A 58 g toy quadcopter lands on two runners and a tail leg. This piece is the left runner with its supports.

Datum: x to the left of the centreline, y aft, z up from the floor, in mm.

- It hangs from a flat underside at z 19.8.
- Two round sockets there, at x 16.8, y -18.7 and y -10, taper from 2.9 at the mouth to 2.75 at their top, z 27.3. Above them 2 mm is free.
- It touches the floor at least 22 from the centreline, along 25 or more, and must not dig into carpet when the aircraft slides forward.
- A fall from 1 m brings 0.57 J, possibly on this runner alone and sideways.
- It is pressed in by hand and can be taken out again once the shell is open.
- The moulds have no slides. 100,000 are needed a year.

Falls and sideways scrapes call for a tough, springy plastic, so the skid is one PA6 injection moulding.

The runner is a 2.6 mm rod, 25.4 mm from the centreline. It is straight for 28 mm, and its front curves up through 76 degrees to ride over carpet. Two struts splay inward to a 3 x 13 mm foot that lies flat on the underside.

The struts grow from 2.1 mm at the runner to 2.5 mm at the foot, where bending is greatest. A 10 N side load at the floor gives 10 x 18.6 / 2 / 1.53 = 61 MPa, past the 45 MPa or so at which conditioned PA6 yields, so they are the weak point in a hard fall.

The 1 m fall is such a fall. With PA6 at 1000 MPa the struts, slanted and thinner toward the runner, give about 8 mm at 10 N, and so store 10 x 0.008 / 2 = 0.04 J at most, a fourteenth of the 0.57 J. They can't spring back from it: sideways on this runner alone, they fold some 18 mm until the shell meets the floor. That strains them by 1.5 x 2.5 x 18 / 20² = 17% or more at the foot, which can snap PA6 that is dry from the mould. Thicker struts are no cure, as they would need at least fourteen times the volume. So the skids are conditioned to about 2.5% water before they are packed. PA6 then stretches by over 50% before it breaks, about three times the 17%, so the struts bend, and stay somewhat bent, rather than break.

For this the moulder seals them in bags with 25 g of water per kilogram, until weighing shows that they have taken it up: 14 mg for a skid of 0.57 g. It swells them by some 0.7%, or 0.02 mm across a peg, so the mould is sized for the conditioned skid. The 50% is from a slow pull on a smooth bar, and a fall is a blow on struts with a sharp corner at the foot. Conditioned skids must therefore be dropped from 1 m on the whole aircraft, sideways onto one runner, before the design is released.

The pegs are 2.8 mm at the top of their taper and wedge in the sockets. Only their last 5.3 mm is split, so the root stays solid. Barbs 0.3 mm proud spring out over the socket's top and can be pinched for removal. All sections are open to a sideways mould pull.

CAD program (build123d, mm):

```python
"""Left skid, in PA6. The sizes are those after conditioning to about 2.5% water."""

import functools
from math import radians, tan
from build123d import *

FINE_DRAFT = 0.6
BELLY_Z = 19.8
SKID_X, SKID_D, SKID_END = 25.4, 2.6, 1.4
SKID_BEND_Y, SKID_BEND_R, SKID_BEND = -27, 9.5, 76
STRUT_D, STRUTS = (2.1, 2.5), [(-23.4, -18.7), (-5.2, -10)]  # diameter and y, at the runner and at the foot
FOOT_X, FOOT_W, FOOT_T, FOOT_Y = 16.8, 3, 1.2, (-20.6, -7.6)
PEG_D = 2.8
PEG_L = 7.5
PRONG_L, PEG_SLOT, BARB, BARB_H, BARB_PLAY = 4, 1, 0.3, 1.3, 0.15
SKID_PEGS = [y for _, y in STRUTS]


def slope(angle):
    return tan(radians(angle))


def turned(profile):
    """A profile of (radius, z) points, revolved about z."""
    with BuildPart() as body:
        with BuildSketch(Plane.XZ):
            Polygon(*profile, align=None)
        revolve(axis=Axis.Z)
    return body.part


def post(d, start, end, draft=FINE_DRAFT):
    """A round post or pin along z, d across at start, that narrows toward end by its draft."""
    return turned([(0, start), (d / 2, start), (d / 2 - abs(end - start) * slope(draft), end), (0, end)])


def block(x, y, start, end, draft=FINE_DRAFT):
    """A block over the spans x and y at height start, that narrows toward end by its draft."""
    lean = abs(end - start) * slope(draft)
    with BuildPart() as body:
        for z, less in ((start, 0), (end, lean)):
            with BuildSketch(Plane.XY.offset(z)):
                with Locations((sum(x) / 2, sum(y) / 2)):
                    Rectangle(x[1] - x[0] - 2 * less, y[1] - y[0] - 2 * less)
        loft(ruled=True)
    return body.part


def span(width, middle=0):
    return middle - width / 2, middle + width / 2


def peg(start, top):
    """A peg, solid at its root and tight in its tapered hole. The barbs of its split end spring out over the socket's top, and are pinched together to take it out"""
    r, ledge = PEG_D / 2, top + BARB_PLAY
    barb = turned([(0, ledge), (r, ledge), (r, ledge + 0.25), (r - BARB - 0.15, top + BARB_H), (0, top + BARB_H)])
    with BuildPart() as pin:
        add(post(PEG_D, ledge, start, -FINE_DRAFT))
        add([Pos(Y=side * BARB) * barb for side in (-1, 1)])
        with BuildSketch(Plane.YZ):
            with Locations((0, top)):
                SlotOverall(2 * PRONG_L, PEG_SLOT, rotation=90)
        extrude(amount=PEG_D, both=True, mode=Mode.SUBTRACT)
    return pin.part


@functools.cache
def make_left_skid():
    heel = Vector(SKID_X, 0, SKID_D / 2)
    rise = Vector(FOOT_X, 0, BELLY_Z - FOOT_T / 2) - heel
    splay = Plane(origin=heel, x_dir=(0, 1, 0), z_dir=Vector(0, 1, 0).cross(rise))
    with BuildPart() as skid:
        with BuildLine(splay) as runner:
            Line((SKID_END, 0), (SKID_BEND_Y, 0))
            JernArc((SKID_BEND_Y, 0), (-1, 0), SKID_BEND_R, -SKID_BEND)
        with BuildSketch(Plane(origin=heel + (0, SKID_END, 0), z_dir=(0, 1, 0), x_dir=(0, 0, 1))):
            Circle(SKID_D / 2)
        sweep(path=runner.wire())
        fillet([e for f in skid.faces().filter_by(GeomType.PLANE) for e in f.edges()], 0.7)
        for low, high in STRUTS:
            way = rise + (0, high - low, 0)
            with Locations(Plane(origin=heel + (0, low, 0), z_dir=way)):
                Cone(STRUT_D[0] / 2, STRUT_D[1] / 2, way.length - 0.1, align=(Align.CENTER, Align.CENTER, Align.MIN))
        add(block(span(FOOT_W, FOOT_X), FOOT_Y, BELLY_Z, BELLY_Z - FOOT_T, 0))
        add([Pos(FOOT_X, y) * peg(BELLY_Z, BELLY_Z + PEG_L) for y in SKID_PEGS])
    return skid.part


result = make_left_skid()
```
